A cooling fan on a diesel engine takes 30 kW at 1,040 rpm through a belt pulley, and needs a shaft to carry pulley and fan in front of two bearings. From the rear bearing's back face, the 6212 bearings (60 mm bore) lie at 0 to 22 and 168 to 190 mm in a housing with a 100 mm bore between them, and the pulley's 55 mm bore, with a keyway for a 16 x 10 mm key, at 211 to 326 mm; the front bearing takes the fan's thrust, which points toward the engine. The belt pulls with about 2.9 kN at 261 mm, the pulley weighs 47 kg at 305 mm and the fan, bolted to it, 38 kg at 432 mm; the yearly quantity is 120.

The fan is bolted to the pulley, so the drive's torque does not pass through the shaft, and bending in front of the front bearing sets the size. I turn the shaft from C45 bar and grind its seats in line, so that the fan runs true.

A 72 mm collar between the bearings gives both a shoulder. Circlip grooves outside them hold the inner rings, and the front one passes the fan's thrust into its bearing. The seats are 60.02 mm, a light press.

The weakest section is the front groove, 57 mm across: (2,900 x 70 + 460 x 114 + 370 x 241) / 18,200 = 19 MPa. That leaves a wide margin for the notch and for millions of turns.

The pulley seat is 55.06 mm, a press fit against a shoulder, with a third circlip at its front. An 80 mm keyway, 6 mm deep, takes the key that keeps the pulley from creeping round on the shaft.

The part in build123d (millimetres):

```python
"""Fan shaft. Its axis is y; the rear bearing's back face lies at y = 1864, and the pulley toward +y."""

import math
from build123d import *

def middle(bay):
    return (bay[0] + bay[1]) / 2


PULLEY_Y = (2075, 2175)
FAN_BEARING, FAN_HOUSING_Y, PULLEY_HUB_END, PULLEY_SEAT, FAN_KEY = (60, 110, 22), (1858, 2060), 2190, 55, (16, 10, 80)  # 6212 C3, sealed and greased for life
FAN_CIRCLIP, PULLEY_CIRCLIP, FAN_SHAFT_END = (57, 70, 2), (52, 64, 2), PULLEY_HUB_END + 8
FAN_BEARING_Y = (FAN_HOUSING_Y[0] + 6, FAN_HOUSING_Y[1] - 6 - FAN_BEARING[2])
FAN_WAIST_D = 100
FAN_KEY_Y = middle(PULLEY_Y) + 5
FAN_KEY_FLOOR = PULLEY_SEAT / 2 - 6
CUT = Mode.SUBTRACT


def outline(*points):
    """A face through corners (u, v) or (u, v, radius)."""
    corners = [Vector(p[0], p[1]) for p in points]
    ends, edges = [], []
    for k, (point, here) in enumerate(zip(points, corners)):
        radius = point[2] if len(point) > 2 else 0
        if not radius:
            ends.append((here, here, None))
            continue
        back, on = (corners[k - 1] - here).normalized(), (corners[(k + 1) % len(corners)] - here).normalized()
        half = math.acos(back.dot(on)) / 2
        start, end = (here + way * (radius / math.tan(half)) for way in (back, on))
        crown = here + (back + on).normalized() * (radius / math.sin(half) - radius)
        ends.append((start, end, Edge.make_three_point_arc(start, crown, end)))
    for (_, end, arc), (start, _, _) in zip(ends, ends[1:] + ends[:1]):
        edges += [arc] if arc else []
        edges += [Edge.make_line(end, start)] if (start - end).length > 1e-6 else []
    return Face(Wire(edges))


def rect(u0, u1, v0, v1, radius=0):
    return outline((u0, v0, radius), (u1, v0, radius), (u1, v1, radius), (u0, v1, radius))


def oblong(u, v, wide, high, radius=0):
    return rect(u - wide / 2, u + wide / 2, v - high / 2, v + high / 2, radius)


def disc(d, u=0, v=0):
    return Face(Wire.make_circle(d / 2, Plane((u, v, 0))))


def pierced(face, holes):
    return Face(face.outer_wire(), [hole.outer_wire() for hole in holes])


def ring(outer, inner, u=0, v=0):
    return pierced(disc(outer, u, v), [disc(inner, u, v)])


VIEWS = {"X": (Plane.YZ, Vector(1, 0, 0)), "Y": (Plane.XZ, Vector(0, 1, 0)), "Z": (Plane.XY, Vector(0, 0, 1))}


def pads(axis, starts, length, sketch, mode=Mode.ADD):
    """Extrudes one sketch or several along an axis, from each of the starts. A sketch is in (y, z) for X, (x, z) for Y and (x, y) for Z."""
    plane, way = VIEWS[axis]
    faces = [Pos(way * start) * (plane * face) for start in starts for face in (sketch if isinstance(sketch, list) else [sketch])]
    extrude(faces, amount=abs(length), dir=way * math.copysign(1, length), mode=mode)


def pad(axis, start, end, sketch, mode=Mode.ADD):
    pads(axis, [start], end - start, sketch, mode)


def turned(axis, profile, u=0, v=0, mode=Mode.ADD):
    """Revolves corners (radius, along[, rounding]) about a line along the axis through (u, v)."""
    plane, way = VIEWS[axis]
    centre = plane.from_local_coords((u, v))
    revolve(Plane(centre, plane.x_dir, plane.x_dir.cross(way)) * outline(*profile), Axis(centre, way), mode=mode)


def stepped(steps, chamfer_by):
    """The outside of a shaft from its diameters, each with its two ends; both ends of the shaft are chamfered."""
    (r0, y0), *corners, (r1, y1) = [(d / 2, y) for d, *ends in steps for y in ends]
    run = math.copysign(chamfer_by, y1 - y0)
    return [(r0 - chamfer_by, y0), (r0, y0 + run), *corners, (r1, y1 - run), (r1 - chamfer_by, y1)]


def circlip_groove(clip, face, way):
    """DIN 471: its diameter and its two flanks."""
    return clip[0], face, face + way * (clip[2] + 0.15)


def keyway(key, y):
    return oblong(0, y, key[0], key[2], key[0] / 2)


def fan_shaft_grooves():
    return [circlip_groove(FAN_CIRCLIP, FAN_BEARING_Y[0], -1), circlip_groove(FAN_CIRCLIP, FAN_BEARING_Y[1] + FAN_BEARING[2], 1), circlip_groove(PULLEY_CIRCLIP, PULLEY_HUB_END, 1)]


def fan_shaft_outside():
    (a, b), wide, seat = FAN_BEARING_Y, FAN_BEARING[2], FAN_BEARING[0] + 0.02
    return stepped([(seat, a - 8, a + wide), (72, a + wide, b), (seat, b, PULLEY_Y[0]), (PULLEY_SEAT + 0.06, PULLEY_Y[0], FAN_SHAFT_END)], 1.5)


outside = fan_shaft_outside()
with BuildPart() as shaft:
    turned("Y", [(0, outside[0][1]), *outside, (0, FAN_SHAFT_END)])
    pad("Z", FAN_KEY_FLOOR, PULLEY_SEAT, keyway(FAN_KEY, FAN_KEY_Y), CUT)
    for d, *flanks in fan_shaft_grooves():
        pad("Y", *flanks, ring(FAN_WAIST_D, d), CUT)

result = shaft.part
```
